To keep a 19 mm wide toothed track on its wheel, the outer end of an acetal toothed ring must be closed by a separate rim, fixed for life, under chlorinated water and grit. Measured from the ring's outer end on the wheel's axis, the ring has a tip radius of 26.1 mm, on which the track's 3 mm band lies, and a round recess of 21.5 mm radius, more than 3 mm deep. The fixed axle's gussets, 18.2 mm in radius, come to within 1.2 mm of that end, and a fixed side plate begins 3.3 mm out. Robots take four each, so 80,000 a year.

Acetal is hard to glue, but welds well to itself, so the rim is acetal too and gets a spigot for a shear weld: 3 mm deep, and 21.9 mm in radius. At 21.5 mm it would have no interference with the recess, so nothing would melt and the rim would come off; 21.9 mm gives the weld 0.4 mm a side to melt. Only the last 0.5 mm at its tip is smaller, and tapers from 21.45 to 21.1 mm in radius, so that it starts freely in the ring's recess.

The rim's radius is 28 mm. That stands 1.9 mm above the ring's tips, enough to guide the edge of the 3 mm band, yet stays below the band's outer face. Its edges are rounded by 1 mm where the track runs in.

It is 2.5 mm thick, which leaves 0.8 mm to the side plate. At that thickness it overlaps the axle's gussets by 1.3 mm, so the middle is open, with a radius of 19.3 mm: 1.1 mm clear of them. A plain ring like this parts at its rim and needs no slides.

CAD program (OpenSCAD, mm):

```openscad
// Wheel flange. The outer flange, welded into the toothed ring; its spigot is drawn as moulded, with 0.4 a side to melt in the shear joint

$fn = 180;

THIN = 2.5;
FLANGE_R = 28;
RIM_FILLET = 1;

// Points of an arc about centre, from angle a to angle b.
function arc(centre, r, a, b, steps = 16) =
    [for (i = [0:steps]) let (t = a + (b - a) * i / steps) centre + r * [cos(t), sin(t)]];

// Half the section of the flange, in (radius, z).
module section() {
    polygon(concat(
        [
            [19.3, THIN / 2],
            [19.4, -3],
            [21.1, -3],
            [21.45, -2.5],
            [21.87, -2.5],
            [21.9, 0]
        ],
        arc([FLANGE_R - RIM_FILLET, RIM_FILLET], RIM_FILLET, -90, 0),
        arc([FLANGE_R - RIM_FILLET, THIN - RIM_FILLET], RIM_FILLET, 0, 90),
        [[19.4, THIN]]
    ));
}

rotate_extrude() section();
```
